- Stacked chromatography modules pass their leaks downward. This part catches the drips of the module above and leads them into a hose.
- Datum (mm): x from the middle, y from the front, z from the bench.
- Drips fall at x 37, y 23. The upper module has 0.5 play all round at its two rear feet, 280 apart and 395 behind the drips. It can also turn there, so the drips can shift by up to 1.5.
- They come through a recess in the top cover. Its wall, radius 70 to 72.5 about (0, −24), ends at z 124.5.
- Fixing point: a 7 mm boss behind that wall, at x 26.8, y 49.4, its face at z 124.5, with a 2.4 mm hole for a 2.9 mm tapping screw.
- Hose: bore 6.5, outside 9. It leaves level at z 109, 22° rearward from the x axis, on a line through (97, 54).
- The front cover ends at y 10; a steel wall stands at y 75.
- Water, methanol, ethanol and acetonitrile; no load beyond hose and liquid.
- 1,500 a year.

Drips must land in the cup even when the upper module sits off centre. The cup's axis is on the hose's line at x 35, y 29, so they fall 6.3 mm from it. The mouth is 19.2 mm wide inside, which leaves at least 9.6 − 6.3 − 1.5 = 1.8 mm to spare. Below the mouth the cup narrows at 52° to the horizontal, so liquid runs down to the outlet.

The spigot leaves sideways, in the hose's direction. Its 6.8 mm shank and 7.2 mm barb stretch the 6.5 mm hose by 5 and 11%, enough for a hose that nobody pulls in use. The bore is 4.4 mm.

One lug, 2 mm thick with two ribs, passes under the recess wall to the boss, 22 mm from the axis. One screw then holds the part, out of sight.

Polypropylene resists the solvents. It is injection moulded with walls of about 1.5 mm; two jaws form the barb and a pin its bore.

The model, in build123d:

```python
"""Funnel. Its origin is on the cup's axis at the height of the spigot's middle, with x along the spigot and z up.
In the module this origin lies at FUNNEL, and the part is turned 22 degrees about z, rearward."""

from build123d import *

HEIGHT = 140
DRAFT = 1
SHELL_H = 15.5
TOP_Z = HEIGHT - SHELL_H
FUNNEL = (35, 29, 109)
FUNNEL_LUG = 22
SPIGOT_L = 17
HOSE_BORE = 6.5


def about(middle, size):
    return middle - size / 2, middle + size / 2


CUT = Mode.SUBTRACT


def level(z):
    return Plane.XY.offset(z)


def side(x):
    return Plane.YZ.offset(x)


def outline(points, r=0):
    with BuildSketch() as sketch:
        Polygon(*points, align=None)
        if r:
            fillet(sketch.vertices(), r)
    return sketch.sketch


def rect(u, v, r=0):
    (u0, u1), (v0, v1) = sorted(u), sorted(v)
    return outline([(u0, v0), (u1, v0), (u1, v1), (u0, v1)], r)


def discs(d, *points):
    with BuildSketch() as sketch:
        with Locations(*(points or [(0, 0)])):
            Circle(d / 2)
    return sketch.sketch


def prism(sketch, plane, depth, draft=0):
    """A sketch extruded from a plane, narrowing by the draft."""
    with BuildPart() as solid:
        extrude(sketch, abs(depth), dir=(0, 0, 1), taper=draft)
        if depth < 0:
            mirror(about=Plane.XY, mode=Mode.REPLACE)
    return plane.location * solid.part


def turned(*profile):
    """A profile of (diameter, z) revolved about z."""
    with BuildPart() as solid:
        with BuildSketch(Plane.XZ):
            Polygon(*[(d / 2, z) for d, z in profile], align=None)
        revolve()
    return solid.part


def funnel_cores():
    top = TOP_Z - FUNNEL[2]
    return [turned((0, -2.6), (5.4, -2.6), (5.8, 5), (19, top - 2), (19.2, top), (0, top)), prism(discs(3.2, (0, FUNNEL_LUG)), level(top), -2)]


def spigot_bore():
    return prism(discs(4.4), side(SPIGOT_L), -SPIGOT_L, 0.6)


top = TOP_Z - FUNNEL[2]
with BuildPart() as funnel:
    add(turned((0, -4.2), (8.4, -4.2), (8.8, 4.4), (22, top - 2.6), (22.2, top), (0, top)))
    shank, barb, tip = HOSE_BORE + 0.3, HOSE_BORE + 0.7, HOSE_BORE - 0.3
    with Locations(Plane.YZ):  # barb for 6.5 mm drain hose
        add(turned((0, 0), (shank, 0), (shank, SPIGOT_L - 4), (barb, SPIGOT_L - 4), (tip, SPIGOT_L), (0, SPIGOT_L)))
    add(prism(rect((-6, 6), (0, FUNNEL_LUG + 8), 2), level(top), -2))  # ribbed lug
    add([prism(rect(about(x, 1.5), (0, FUNNEL_LUG + 5)), level(top - 2), -6, DRAFT) for x in about(0, 9)])
    add([*funnel_cores(), spigot_bore()], mode=CUT)

result = funnel.part
```
